The switching mechanism of a hand-operated breaker hangs between two side frames. This is the right one. Positions are from the crossbar's axis, forward (F) and up (U), in mm.

| Neighbour | F | U |
|---|---|---|
| Crossbar, 16 mm journal, enters from behind | 0 | 0 |
| Trip bar, 7 mm shaft, enters from the front | 31 | −30 |
| Handle pivot, 4 mm tail | 29 | 9 |
| Handle's off stop, 4 mm tail | 37.6 | −3.6 |
| Cradle pin, 4 mm tail | 32 | 26.5 |
| Buffer pin, 4 mm tail | 41.5 | 32 |
| Latch pin, 5 mm | 37 | −17 |
| Crossbar's drive pin, 4 mm with a 6 mm head, put in from the left, through the other frame, while the crossbar is open | 10.3 | 19.4 |
| Two M4 screws from behind, on a seat at F −7 | | 15, 29 |

- The frame stands between the handle's yoke and a case wall, 17.9 and 19.7 mm from the breaker's middle. The screws lie 13 mm from it.
- A 150 N push on the handle loads the cradle pin's hole with 615 N and the pivot's with 540 N.
- 30,000 a year.

Every fixed pivot of the mechanism takes its position from this plate, so all the pivot holes are punched at one station of a progressive die. Their spacing then does not depend on a bend.

I use 1.5 mm S355, zinc plated. There is only 1.8 mm between yoke and wall. The cradle pin's hole bears about 103 MPa (615 / (4 × 1.5)), well below the steel's 355 MPa.

- The crossbar's fork is 16.2 mm wide and opens to the rear, so the finished mechanism can be lowered onto the bar.
- The trip bar's fork is 7.2 mm wide and opens to the front, so that bar can be pushed in after the frames are joined.
- The holes for the four pin tails are 4.1 mm, and the latch pin's is 5.1 mm.
- A foot is bent inward, because the screws lie nearer the middle than the plate. Its two 4.5 mm holes are drilled after bending and take weld nuts.
- A 9 mm hole lies level with the open crossbar's drive pin. The pin goes in through the same hole in the left frame, which is this one's mirror image; with the hole in both, one blank serves for either, its foot bent one way or the other.

The model, in CadQuery:

```python
"""Right frame. Its two forks take the trip bar and the crossbar.

x runs to the rear and y up, with the crossbar's axis at x 58, y 74; z runs outward from the plate's inner face.
"""

import math

import cadquery as cq


def turn(point, angle):
    x, y = point
    a = math.radians(angle)
    return cq.Vector(x * math.cos(a) - y * math.sin(a), x * math.sin(a) + y * math.cos(a))


HEIGHT = 175
DEPTH = 82
JOURNAL_D = 16
PIVOT = cq.Vector(29, 83)
CRADLE = cq.Vector(26, 100.5)
STOP = cq.Vector(16.5, 106)
BAR = cq.Vector(58, 74)
CRANK = (0, 22)
OPEN = 28
LATCH = cq.Vector(21, 57)
TRIP = cq.Vector(27, 44)
PIN_D = 5
TAIL_D = 4
STUD_D = 6
PLAY = 0.1
FRAME_T = 1.5
FRAME_X = 18.1
YOKE_HALF = 7.5
FOOT_X, FOOT_Y, FOOT_Z = 13, 65, (89, 103)
OFF = 10
RESET = 2
ARM = BAR + turn(CRANK, OPEN)
RESET_STUD = PIVOT + turn((-11, -YOKE_HALF - STUD_D / 2), OFF + RESET)


def outline(depth, *corners):
    """A plate's outline from its corners (x, y, radius), extruded by depth to both sides."""
    body = (
        cq.Workplane("XY", origin=(0, 0, -depth))
        .polyline([(x, y) for x, y, _ in corners])
        .close()
        .extrude(2 * depth)
    )
    for x, y, radius in corners:
        if radius:
            body = body.edges(cq.selectors.NearestToPointSelector((x, y, 0))).fillet(radius)
    return body


r, t = JOURNAL_D / 2 + 0.1, 3.6
bend = FOOT_Y - 2 * FRAME_T  # where the bend starts

side = outline(
    20,
    (11.5, 52, 3), (21, TRIP.y + t, 3), (TRIP.x + t, TRIP.y + t, 3.5), (TRIP.x + t, TRIP.y - t, 3.5), (22, TRIP.y - t, 1),
    (22, 36.5, 1), (35, 36.5, 4), (35, 48, 3), (47, 60, 3), (62, 60, 2), (62, BAR.y - r, 1), (BAR.x - r, BAR.y - r, 8),
    (BAR.x - r, BAR.y + r, 8), (DEPTH, BAR.y + r, 0), (DEPTH, 108, 0), (30, 108, 3), (22, 111, 3), (11.5, 111, 3),
)

frame = (
    cq.Workplane("XZ")
    .moveTo(0, 0)
    .lineTo(0, FRAME_T)
    .lineTo(bend, FRAME_T)
    .tangentArcPoint((FOOT_Y, -FRAME_T), relative=False)
    .lineTo(FOOT_Y, -9)
    .lineTo(FOOT_Y - FRAME_T, -9)
    .lineTo(FOOT_Y - FRAME_T, -FRAME_T)
    .tangentArcPoint((bend, 0), relative=False)
    .close()
    .extrude(HEIGHT, both=True)
    .intersect(side)
)

frame = (
    frame.copyWorkplane(cq.Workplane("XY", origin=(0, 0, FRAME_T)))
    .pushPoints([(p.x, p.y) for p in (PIVOT, RESET_STUD, CRADLE, STOP)])
    .hole(TAIL_D + 0.1)
    .pushPoints([(LATCH.x, LATCH.y)])
    .hole(PIN_D + PLAY)
    .pushPoints([(ARM.x, ARM.y)])
    .hole(9)
)

frame = (
    frame.copyWorkplane(cq.Workplane("YZ", origin=(FOOT_Y, 0, 0)))
    .pushPoints([(z, FOOT_X - FRAME_X) for z in FOOT_Z])
    .hole(4.5, 10)
)

result = frame
```
